- Level plate in a forklift's carriage. The lift chain pulls it up, and a cylinder that shifts the forks sideways pushes against it.
- Datum: the chain's M16 stud (x forward, y to the far side). Pull: 17 kN.
- Side plates: steel, inner faces at y ±208, from x -10 to 110.
- A steel cross bar, 20 mm thick and 80 mm high, is welded below at x 60 to 80.
- Cylinder: 20 mm pin at x 140, y 182, pressed in; 22 kN along y. Its eye sits on the plate, with its middle 13.5 mm above the top. From y 158 toward the near side its barrel, 60 mm thick, hangs 16.5 mm below the plate's top.
- Hose clamp on top: M6 screws at x 71, y -164 and -118.
- With the forks down, fixed parts come level with this one: a face at x -30.5, a tongue at y 26 to 130 up to x 50, a shelf at y -128 to -32 up to x 34.
- With the forks raised, the plate passes two 10 mm hoses and an 8 mm cable that hang at x -14 to 17, y -34 to -24. Lower down they slant in from behind, and one hose reaches y -20.5 at x -15.
- 200 a year.

The chain pulls 60 mm behind the cross bar, in a gap between two fixed parts. So the plate is a strip between the side plates with a finger reaching back to the stud. It is laser-cut from 25 mm S355 and welded in.

The finger is 40 mm wide, from y -18 to 22, which clears the tongue by 4 mm. Toward the strip, ahead of the hoses, it widens to y -60. At 30 mm from the stud 17 kN give 510 N m on 40 mm of width, and at 56 mm 950 N m on 82 mm; that is 122 and 111 MPa, so the flare keeps the stress nearly even.

The finger is narrower on the near side because of the hoses. With its edge at y -22 it would pass the hanging ones with 2 mm to spare and overlap the slanting one by 1 mm, so it would chafe them at every lift. The edge at y -18 clears them by 6 and 3 mm.

The strip's rear edge lies at x 56, 6 mm from the tongue. At the far end an ear 48 mm wide runs forward to the cylinder's pin. Its hole is reamed to 20 mm for the press fit. In its own plane the ear sees 22 kN × 34 mm / (25 × 48² / 6) = 78 MPa. The push acts 26 mm above the plate's middle, so it also twists the ear with 22 kN × 26 mm = 572 N m. That is 78 MPa of shear on the ear's faces, and 106 MPa with the direct shear; S355 of this thickness yields in shear at 199 MPa. The strip's front edge at x 106 clears the cylinder's barrel by 6.6 mm, and the ear's edge at y 160 by 2 mm. The stud's hole is 17.5 mm, and the clamp's two holes are tapped M6.

CAD program (CadQuery, mm):

```python
"""Anchor plate. x counts from the truck's datum, so the chain's stud stands at x 1660, y 0; z 0 is the plate's underside."""

import cadquery as cq

RAIL_X = 1687
RAIL_TRACK = 79
RAIL_WALL = 18
RAIL_DEPTH = RAIL_TRACK + 2 * RAIL_WALL
RAIL_BACK = RAIL_X - RAIL_DEPTH / 2
CARRIAGE_Y = 228
TIE_T = 25
FREE_RAM_AT = (1660, 75)
CHAIN_R = 75
HOSE_PULLEY_Y = -160
HOSE_R = 56
CLAMP_SCREW = 23
SHAFT_X = 1800
ROLLER_PLATE_T = 20
SHIFT_EYES = (182, -218)
CLEAR = {3: 3.4, 4: 4.5, 5: 5.5, 6: 6.6, 8: 9, 10: 11, 12: 13.5, 16: 17.5}
SIDES = (-1, 1)


def outline_plate(thickness, *corners):
    """A plate with a closed outline; a third number rounds that corner."""
    plate = cq.Workplane("XY").polyline([c[:2] for c in corners]).close().extrude(thickness)
    for x, y, *radius in corners:
        if radius:
            corner = cq.selectors.NearestToPointSelector((x, y, thickness / 2))
            plate = plate.edges("|Z").edges(corner).fillet(radius[0])
    return plate


CHAIN_ENDS = [(FREE_RAM_AT[0], FREE_RAM_AT[1] + s * CHAIN_R) for s in SIDES]
PLATE_IN = CARRIAGE_Y - ROLLER_PLATE_T
EYE_PIN_D = 20
CLAMP_AT = (1731, FREE_RAM_AT[1] + HOSE_PULLEY_Y - HOSE_R)


def make_anchor_plate():
    back, front = 1716, 1766
    plate = outline_plate(
        TIE_T,
        (back, -PLATE_IN),
        (front, -PLATE_IN),
        (front, SHIFT_EYES[0] - 22, 6),
        (SHAFT_X + 26, SHIFT_EYES[0] - 22, 15),
        (SHAFT_X + 26, PLATE_IN, 15),
        (back, PLATE_IN),
        (back, 22, 4),
        (RAIL_BACK + 4, 22, 15),
        (RAIL_BACK + 4, -18, 15),
        (1690, -18, 10),
        (back, -60, 10),
    )
    return (
        plate.faces(">Z")
        .workplane(origin=(0, 0, 0))
        .pushPoints(CHAIN_ENDS[:1])
        .hole(CLEAR[16])
        .pushPoints([(SHAFT_X, SHIFT_EYES[0])])
        .hole(EYE_PIN_D)
        .pushPoints([(CLAMP_AT[0], CLAMP_AT[1] + s * CLAMP_SCREW) for s in SIDES])
        .hole(6)
    )


result = make_anchor_plate()
```
